The yoke carries a tilting camera head on top of a pan bearing. We build 2,000 a year.

Take the tilt axis as datum, x to the rear. The bearing's top washer (25 to 41.8 mm across) is 43 mm below. Four M3 screws on a 14 mm circle and a 7.5 mm spigot, 1.2 mm high, fix and centre the yoke there.

The head ends in two discs, faces 18.6 mm either side of the middle, each with four M3 threads on a 14 mm circle. One has a centre screw with a 5.5 mm head. Head and payload load the tilt axis with 0.16 N m; the drive stalls at 2.94.

The head turns from 45 degrees down to 90 up. Beside the discs nothing on it comes nearer the axis than 11.4 mm. At 90 up, a 45 degree edge lies behind the yoke, 12.2 mm from the axis. On one side a plug, 4.4 x 9.9 mm, sits at x -13.7, 5 mm below the axis when level, and its wires come straight out sideways.

One U of 1.5 mm 5052 does it: floor on the bearing, a cheek against each disc, no joints to work loose. It is laser-cut, tumbled and anodised black. The cheeks are 53.5 mm tall over a 37.2 mm gap, more than the shop's gooseneck punch clears, so they are formed up over a mandrel.

The top of each cheek is half an octagon, 10.5 mm from the axis, with corners rounded to 5 mm. That brings its farthest point to 10.95 mm, inside the 11.4 allowed. The slanted back stays 1.7 mm off the head's edge at 90 up.

Looking down, the plug's wires swing to x -6, where a straight cheek would be. A V-shaped throat lets them in, and the cheek bulges back to x 21.3 to keep about 21 mm of metal behind it.

Below the discs the narrowest place is the 19 mm neck at the bend. Tilt torque twists it: 3 x 160 / (19 x 1.5²) = 11 MPa with head and payload, but about 200 at a full stall. 5052-H32 yields in shear near 193 / √3 = 110 MPa, so a full stall would bend the yoke for good. The neck is therefore drawn for 1.2 N m, and the tilt drive's designer is asked to store that in the drive as its torque limit, 41% of the stall: 3 x 1200 / (19 x 1.5²) = 84 MPa, at 7.5 times the torque of head and payload. A stall at that limit is still to be tested. An 11 mm opening with four slots clears the centre screw and takes the disc screws.

The model, in CadQuery:

```python
"""Yoke. The origin is on the floor's underside, where it meets the bearing; the tilt axis lies 43 above it."""

from math import cos, radians, sin, sqrt, tan
import cadquery as cq

SHEET = 1.5
BEND_R = 1.5
BEND_OUT = BEND_R + SHEET
M3_CLOSE = 3.2
TILT_RISE = 43
DISC_FACE = 18.6  # from the head's middle
DISC_CIRCLE = 14
DISC_HOLES = [(DISC_CIRCLE / 2 * cos(radians(a)), DISC_CIRCLE / 2 * sin(radians(a))) for a in (45, 135, 225, 315)]
CLOVER_D, CLOVER_SLOT = 11, 3.2
SPIGOT_HOLE = 7.7
YOKE_FLOOR_D, CHEEK_R, NECK_HALF = 36, 10.5, 9.5
CHEEK_BACK, CHEEK_KNEE, CHEEK_HEEL = 21.3, -29.8, -36.5
THROAT_R = 4.5


def bend(centre, ends):
    """A quarter bend in the sheet, from the cheek's foot to the floor: its section on YZ, between two x positions."""
    y, z = centre
    inner, outer = BEND_R * sqrt(0.5), BEND_OUT * sqrt(0.5)
    return (
        cq.Workplane("YZ", origin=(ends[0], 0, 0))
        .moveTo(y - BEND_R, z)
        .threePointArc((y - inner, z - inner), (y, z - BEND_R))
        .lineTo(y, z - BEND_OUT)
        .threePointArc((y - outer, z - outer), (y - BEND_OUT, z))
        .close()
        .extrude(ends[1] - ends[0])
    )


def yoke_floor():
    width = 2 * (DISC_FACE - BEND_R)
    holes = (
        cq.Workplane("XY")
        .circle(SPIGOT_HOLE / 2)
        .pushPoints(DISC_HOLES)
        .circle(M3_CLOSE / 2)
        .extrude(SHEET)
    )
    return (
        cq.Workplane("XY")
        .circle(YOKE_FLOOR_D / 2)
        .extrude(SHEET)
        .intersect(cq.Workplane("XY").rect(YOKE_FLOOR_D, width).extrude(SHEET))
        .union(cq.Workplane("XY").rect(2 * NECK_HALF, width).extrude(SHEET))
        .cut(holes)
    )


def yoke_cheek():
    """One cheek about the tilt axis: half an octagon on top, and a throat that takes the plug's wires when the head looks down."""
    side, slant, foot = CHEEK_R * tan(radians(22.5)), CHEEK_R * sqrt(2), BEND_OUT - TILT_RISE
    throat = (-slant - CHEEK_KNEE - CHEEK_R) / 2
    ankle = CHEEK_R - NECK_HALF
    # x, y, radius
    corners = [(-CHEEK_R, foot, ankle), (CHEEK_R, foot, ankle), (CHEEK_R, CHEEK_HEEL, 1.5), (CHEEK_BACK, CHEEK_HEEL + CHEEK_BACK - CHEEK_R, 3),
               (CHEEK_BACK, slant - CHEEK_BACK, 3), (side, CHEEK_R, 5), (-side, CHEEK_R, 5), (-CHEEK_R, side, 5), (-CHEEK_R, -side, 5),
               (throat, -slant - throat, THROAT_R), (-CHEEK_R, CHEEK_KNEE, 3)]
    origin = (0, -DISC_FACE, TILT_RISE)

    cheek = cq.Workplane("XZ", origin=origin).polyline([c[:2] for c in corners]).close().extrude(SHEET)
    for x, y, radius in corners:
        corner = (x, -DISC_FACE - SHEET / 2, TILT_RISE + y)
        cheek = cheek.edges("|Y").edges(cq.selectors.NearestToPointSelector(corner)).fillet(radius)

    # The opening over a servo disc: room for its centre screw, and a slot for each of its four screws.
    cheek = cheek.cut(cq.Workplane("XZ", origin=origin).circle(CLOVER_D / 2).extrude(SHEET))
    for angle in (45, 135):
        slot = cq.Workplane("XZ", origin=origin).slot2D(DISC_CIRCLE + CLOVER_SLOT, CLOVER_SLOT, angle).extrude(SHEET)
        cheek = cheek.cut(slot)
    return cheek


cheek = yoke_cheek().union(bend((BEND_R - DISC_FACE, BEND_OUT), (-NECK_HALF, NECK_HALF)))
yoke = yoke_floor().union(cheek).union(cheek.mirror("XZ"))

result = yoke
```
